- Soft cover on the straight handle of an arm trainer, for weak or sweaty hands.
- Datum: the handle's axis, z = 0 at the crank disc, z outward.
- It covers a hard plastic core that tapers from 26.4 across at z = 30 to 24.2 at z = 137.5, then rounds off to its end at z = 140.
- A shoulder 32 across stands at z = 30, and the cover should meet it without a gap.
- The hand wants 30 to 35 across and at least 95 of length.
- The patient pulls and pushes with up to 67 N in any direction. The cover must not creep or twist on the core.
- No adhesive, so that a worn cover can be changed.
- Needed: 3,000 a year.

Without adhesive the cover has to hold by its own stretch, so I choose a thermoplastic elastomer, injection moulded as an open sleeve.

The bore runs from 25.6 to 23.4 mm, about 3% smaller than the core all along, and grips it over the whole length. Whether that resists a wet hand's twist is to be tested.

The outside tapers with the bore, from 32.8 to 30.8 mm. The wall is therefore about 3.6 mm throughout, which cools evenly and feels the same everywhere. Stretched on, the thick end grows to about 33.4 mm, still inside the hand's range. The taper also lets the moulding leave its core pin.

The length is 108.5 mm, from the shoulder to z = 138.5. The far end is open, so the core's rounded tip shows, and air escapes as the sleeve is pushed on. The outer edge there has a 2.6 mm radius, because the palm's heel often rests on it.

The model, in FreeCAD:

```python
"""Grip."""

import FreeCAD as App
import Part
from FreeCAD import Vector

GRIP_R = 16
GRIP_START = 30
HANDLE_L = 140
CORE_R = 13
GRIP_END = HANDLE_L - 1.5

# stretched 3% onto the core; tapered
base = Vector(0, 0, GRIP_START)
length = GRIP_END - GRIP_START
outer = Part.makeCone(GRIP_R + 0.4, GRIP_R - 0.6, length, base)
bore = Part.makeCone(CORE_R - 0.2, CORE_R - 1.3, length, base)
grip = outer.cut(bore)

top_edges = [e for e in grip.Edges if abs(e.CenterOfMass.z - GRIP_END) < 0.01]
grip = grip.makeFillet(2.6, [max(top_edges, key=lambda e: e.Length)])

result = grip
Part.show(result)
```
